- We need the rear wall of a closed, wall-hung transformer case. It passes the unit's 660 N to two wall rails, and heat to the air behind.
- Datum: x up from the lower end, y from the centreline, z forward from this wall's rear face.
- Case sides: 277 mm apart inside. The top cap's bend begins at x 389.5.
- Rails: bear on the rear face from 66 to 86 either side of the centreline. Near the upper wall bolts each pulls with up to 370 N.
- Side conduit: a locknut up to 80 across lies inside each case side, centred at x 68, z 42.
- Rear conduit, opened on site: 1/2 in (22.2 holes) at x 40, y ±36; 1 in (34.9 holes) at x 90, y ±36.
- Inside: earth stud at x 108, y 89; potting key at x 186, y 107.
- Outdoor rain and grinding dust.
- Quantity: 2,000 a year.

The wall has to join both case sides firmly, yet leave their conduit nuts room. I make it a channel of 1.5 mm galvanised sheet, 277 wide, with flanges 18 high for spot welds to the sides. The zinc protects these laps, which the powder coat can't enter.

An 80 mm locknut centred at z 42 comes down to z 2. At the flange's height of 18 it is still 2 × √(40² − 24²) = 64 wide, so a full-length flange would foul it. I leave out 75 mm of flange on each side at x 68. There the back runs flat nearly to the side, and the nut clears its inner face by 0.5. Slots 1.5 wide separate the flat part from the folds.

The four slots are open for 5.25 each, and so is a gap of 0.2 between each flat part and the case side. Left so, they would let in rain and grinding dust. After painting, I have them closed from behind with neutral-cure silicone, which doesn't attack the zinc. It fills the slots. The gaps are too narrow to be surely filled, so a bead covers each, on the flat part's rear face and the case side's edge. Whatever comes through a gap is wiped flush with the inner face, so that the nut still clears. The silicone also fills the groove between each fold and the case side, to its full depth and for 10 from each slot: the fold's outside radius leaves it open up to z 4.5, above a flush filling.

The blank is punched on a turret, which shears the four rear conduit slugs and leaves them 0.8 proud. The other 0.7 of the rim stays gripped, so an unused hole has no slit for rain.

The part in build123d (millimetres):

```python
"""Back panel."""

from build123d import *

LENGTH = 394
WIDTH = 280
SHEET = 1.5
BEND_R = 3  # inside radius of the case's folds
FOLD = BEND_R + SHEET
INNER_W = WIDTH - 2 * SHEET
WRAPPER_L = LENGTH - FOLD
BACK_FLANGE = 18  # spot welded to the case sides
SEAT_L, SEAT_PLAY = 72, 0.2  # beside the conduit hole in each case side the back runs flat nearly to that side, so that a 2 in locknut seats
SEAT_RELIEF_W, SEAT_RELIEF_L = SHEET, FOLD + SHEET / 2  # between seat and flange; closed with silicone after painting, like the seat's play
KNOCKOUT_H = 0.8  # proud of the wall
BACK_KNOCKOUTS = {22.2: 40, 34.9: 90}  # 1/2 and 1, each with its x
KNOCKOUT_X = 68
BACK_KNOCKOUT_Y = 36
UP = (Align.CENTER, Align.CENTER, Align.MIN)
SIDES = (-1, 1)


def folded(plane, points, thickness=SHEET, radius=BEND_R):
    """Section of folded sheet whose middle runs through the points."""
    with BuildSketch(plane) as section:
        with BuildLine():
            FilletPolyline(*points, radius=radius + thickness / 2)
        trace(line_width=thickness)
    return section.sketch


def knockouts(planes, diameter):
    """Slugs pushed outward at these outer faces."""
    with BuildSketch(*planes) as slugs:
        Circle(diameter / 2)
    extrude(slugs.sketch, KNOCKOUT_H)
    holes([plane.offset(KNOCKOUT_H - SHEET) for plane in planes], diameter, KNOCKOUT_H)


def holes(planes, diameter, depth=SHEET):
    """Holes that go into the faces at these planes."""
    with BuildSketch(*planes) as hole:
        Circle(diameter / 2)
    extrude(hole.sketch, -depth, mode=Mode.SUBTRACT)


def seat_reliefs():
    with BuildSketch() as reliefs:
        with Locations((KNOCKOUT_X, 0)), GridLocations(SEAT_L + SEAT_RELIEF_W, INNER_W + 2 * BACK_FLANGE, 2, 2):
            SlotOverall(2 * (BACK_FLANGE + SEAT_RELIEF_L), SEAT_RELIEF_W, rotation=90)
    return reliefs.sketch


wall = (INNER_W - SHEET) / 2
with BuildPart() as part:
    extrude(folded(Plane.YZ, [(-wall, BACK_FLANGE), (-wall, SHEET / 2), (wall, SHEET / 2), (wall, BACK_FLANGE)]), WRAPPER_L, dir=(1, 0, 0))
    with Locations((KNOCKOUT_X, 0, 0)):
        Box(SEAT_L, WIDTH, BACK_FLANGE, align=UP, mode=Mode.SUBTRACT)
        Box(SEAT_L, INNER_W - 2 * SEAT_PLAY, SHEET, align=UP)
    extrude(seat_reliefs(), BACK_FLANGE, mode=Mode.SUBTRACT)
    for diameter, x in BACK_KNOCKOUTS.items():
        knockouts([Plane((x, side * BACK_KNOCKOUT_Y, 0), z_dir=(0, 0, -1)) for side in SIDES], diameter)

result = part.part
```
